Each incubating shaker has a clear, hinged hood with two identical side panes; that makes 3,000 a year.

- Datum: the hinge's axis. Points are given as (forward, up) in mm.
- Top, front and chin panes, 8 mm acrylic, end against the side's inner face. Their outer faces run through (14, 9), (334, −13.5), (408, −278) and (378, −309).
- Shut, the hood squeezes an 8 mm foam seal to 5.5 mm. The seal lies on a level rim at −314.5, bends through 20 mm radius, and climbs a casing that leans back 7.5° and passes 15.6 mm behind the axis.
- The hinge arm is fixed through steel sleeves, 7.9 mm across, at (4.6, −24) and (10.8, −71). It folds over the pane 8 mm above the axis, from 11 mm in front to 8 mm behind.
- Load: half of 100 N on the handle, 465 mm from the sleeves.
- Flasks stay in view at 80 °C. Wiped with detergent and 70% ethanol.

The pane must be clear, join its neighbours and carry the hinge. I rout it from 8 mm cast acrylic, which cements to the other panes. Routing leaves little heat stress in the edges, so the cement doesn't craze them. They are polished afterwards.

- **Seal edges:** bottom and rear run 5.5 mm from rim and casing. The corner between them has 20 − 5.5 = 14.5 mm radius, so the foam is squeezed evenly round its bend.
- **Sleeve holes:** 8 mm. The screws clamp the sleeves, and the acrylic only bears on their smooth outside. The handle's load gives 50 × 465 / 47.4 = 490 N at each hole. With 7.4 mm of acrylic behind it, that is 490 / (2 × 7.4 × 8) = 4 MPa in shear.
- **Notch:** the top rear corner is 5 mm lower, which leaves 4 mm under the folded arm.

Ethanol crazes acrylic, so that need is missed: mild detergent only.

CAD program (CadQuery, mm):

```python
"""Hood side. The hinge's axis lies at y = 490, z = 418; y runs rearward and z up."""

from math import cos, radians, tan
import cadquery as cq

SHEET = 1.5
ARM = 4
SILL = 102
CREST_Y = 507
CREST_Z = 429
LEAN = 7.5
SILL_CORNER = 20
SEAL_GAP = 5.5
RIM = SILL + SHEET  # the tray's rim, on which the seals stand
PANE = 8
HOOD_LINE = [(476, 427), (156, 404.5), (82, 140), (112, RIM + SEAL_GAP)]  # hinge edge, brow, lip, chin
SLEEVE_HOLE = 8
BAR_TOP = 430
ARM_INSET = 17
ARM_SCREW_Z = 394
BALL_Z = (150, 347)


def tower_y(z):
    return CREST_Y - (CREST_Z - z) * tan(radians(LEAN))


notch, low, gap = BAR_TOP - 2 * ARM, RIM + SEAL_GAP, SEAL_GAP / cos(radians(LEAN))
side = (
    cq.Workplane("YZ")
    .polyline(HOOD_LINE + [(tower_y(low) - gap, low), (tower_y(notch) - gap, notch), (HOOD_LINE[0][0], notch)])
    .close()
    .pushPoints([(tower_y(z) - ARM_INSET, z) for z in (ARM_SCREW_Z, BALL_Z[1])])
    .circle(SLEEVE_HOLE / 2)
    .extrude(PANE / 2, both=True)
    .edges(cq.selectors.NearestToPointSelector((0, tower_y(low) - gap, low)))
    .fillet(SILL_CORNER - SEAL_GAP)
    .edges(cq.selectors.NearestToPointSelector((0, HOOD_LINE[0][0], notch)))
    .fillet(3)
)

result = side
```
